We need 1,500 covers a year for the electronics end of a small waterproof servo, 23 × 12 mm in outline with 1 mm corner radii; depths run rearward from the cover's joint face, and x from the outline's centre. A lip with round ends of 5.35 mm radius, centred at x ±5.5, enters 0.65 mm and must bottom there to set the seal gap, and a 0.8 mm circuit board of 4.8 mm end radius lies from 5.025 to 5.825, must not lift more than 0.2 mm, and has parts 1 mm tall behind it. The board is glued by a 9.8 mm disc to the end of a motor of 10 mm diameter at x −5.5, and its other end rests on a post of 4.95 mm end radius; both stand in the cover's room. A 0.1 mm insulating film is glued to the floor behind the parts, up to x 4.8. Four M1.4 screws at x ±10.25, y ±4.75 have 2.5 × 0.8 mm heads seated at 7.025, each sealed by a 0.3 mm O-ring, and a flat lead leaves at x 7 through a rubber grommet with a neck of 5.0 (along y) × 2.8 mm, made for a 0.8 mm wall.

The grommet fixes the floor at 0.8 mm, and the lip fixes the rebate at 0.65 mm deep. I mill the cover from 6061-T6 and anodise it, first the room from the joint side, then the lead slot and screw seats from the rear.

The rebate has 5.40 mm end radius, 0.05 mm over the lip, and leaves a 0.6 mm wall. Below it the room is 5.1 mm in radius, which clears the motor by 0.1 mm, the post by 0.15 mm and the board by 0.3 mm. At 5.975 mm it steps in to 4.5 mm, so a ledge stands 0.15 mm behind the board's edge and keeps it from lifting. That leaves 1.2 mm between board and floor, or 1.1 mm over the film, for the components. The board is glued to the motor as far as x −0.6, so only its other end can lift, by 0.15 mm to the ledge near x 10. At the film's end, x 4.8, it then lifts at most 0.15 × 5.4 / 10.6 = 0.08 mm, which leaves 1.02 mm for the 1 mm parts; past the film 1.05 mm is left. The 0.02 mm is slim, but a part that tolerances bring nearer meets the insulating film and not bare metal.

The corners are cut back 2.6 × 2.6 × 0.8 mm, so the screw heads end flush with the rear face. A counterbore of 1.9 × 0.35 mm under each head squeezes its O-ring. The 4.8 × 2.6 mm lead slot is 0.2 mm smaller than the grommet's neck each way and so grips it.

CAD program (CadQuery, mm):

```python
"""Rear cover. Z 0 is the rear face and Z runs toward the joint face, at 7.825, from which the brief counts its depths."""

import cadquery as cq

WIDTH = 23
THICK = 12
CORNER_R = 1
REAR_SEAM = 8
SEAM_GAP = 0.35
REAR_FACE = REAR_SEAM - SEAM_GAP / 2
ROOM_X = (WIDTH - THICK) / 2  # centres of the round ends of rooms, lips and seals
REAR_ROOM_R = 5.1
LIP_R = 5.35
REAR_LIP_H = 1
REAR_LIP_PLAY = 0.05
REAR_REBATE_R = LIP_R + REAR_LIP_PLAY
REAR_REBATE_DEPTH = REAR_LIP_H - SEAM_GAP
REAR_FLOOR = 0.8
CHAMFER = 0.15
REAR_CHAMFER, NOTCH_DEPTH = 0.3, 0.8
HEAD_D = 2.5
SCREW_INSET = 1.25
SCREW_X, SCREW_Y = WIDTH / 2 - SCREW_INSET, THICK / 2 - SCREW_INSET
NOTCH_R = HEAD_D / 2 + 0.1
NOTCH = SCREW_INSET + NOTCH_R
SCREW_CLEAR_D = 1.5
SCREW_SEAL_D = 1.9
SCREW_SEAL_DEPTH = 0.35
MOTOR_LEVEL = 14.9
MOTOR_L = 12
SHEET_T = 0.1
BOARD_T = 0.8
BOARD_LEVEL = MOTOR_LEVEL - MOTOR_L - SHEET_T
LEDGE_R, LEDGE_LEVEL = 4.5, BOARD_LEVEL - BOARD_T - 0.15  # keeps the board on its post
LEAD_X = 7
SLOT_L = 4.8
SLOT_W = 2.6
OVER = (180, 0, 0)
SCREWS = [(sx * SCREW_X, sy * SCREW_Y) for sx, sy in ((1, 1), (-1, 1), (-1, -1), (1, -1))]


def case_block(z, height):
    return (
        cq.Workplane("XY", origin=(0, 0, z))
        .rect(WIDTH, THICK)
        .extrude(height)
        .edges("|Z")
        .fillet(CORNER_R)
    )


def racetrack(r, z):
    return cq.Workplane("XY", origin=(0, 0, z)).slot2D(2 * ROOM_X + 2 * r, 2 * r)


def rear_face_block():
    """The case with its corners cut back for the screw heads."""
    notches = (
        cq.Workplane("XY")
        .rarray(WIDTH, THICK, 2, 2)
        .rect(2 * NOTCH, 2 * NOTCH)
        .extrude(NOTCH_DEPTH)
        .edges("|Z")
        .fillet(NOTCH_R)
    )
    return case_block(0, NOTCH_DEPTH).cut(notches)


body = rear_face_block().faces("<Z").edges().chamfer(REAR_CHAMFER)
body = body.union(case_block(NOTCH_DEPTH, REAR_FACE - NOTCH_DEPTH))
body = body.cut(racetrack(REAR_REBATE_R, REAR_FACE).extrude(-REAR_REBATE_DEPTH))

# the rim of the rebate lies inside this box, the case outline outside it
rim = cq.selectors.BoxSelector(
    (-ROOM_X - REAR_REBATE_R - 0.1, -REAR_REBATE_R - 0.1, REAR_FACE - 0.1),
    (ROOM_X + REAR_REBATE_R + 0.1, REAR_REBATE_R + 0.1, REAR_FACE + 0.1),
    boundingbox=True,
)
body = body.faces(">Z").edges(rim).chamfer(CHAMFER)

body = body.cut(racetrack(LEDGE_R, REAR_FLOOR).extrude(REAR_FACE))
body = body.cut(racetrack(REAR_ROOM_R, LEDGE_LEVEL).extrude(REAR_FACE))
body = body.cut(
    cq.Workplane("XY").center(LEAD_X, 0).slot2D(SLOT_L, SLOT_W, 90).extrude(REAR_FLOOR)
)

result = (
    body.copyWorkplane(cq.Workplane("XY"))
    .transformed(rotate=OVER, offset=(0, 0, NOTCH_DEPTH))
    .pushPoints(SCREWS)
    .cboreHole(SCREW_CLEAR_D, SCREW_SEAL_D, SCREW_SEAL_DEPTH)
)
```
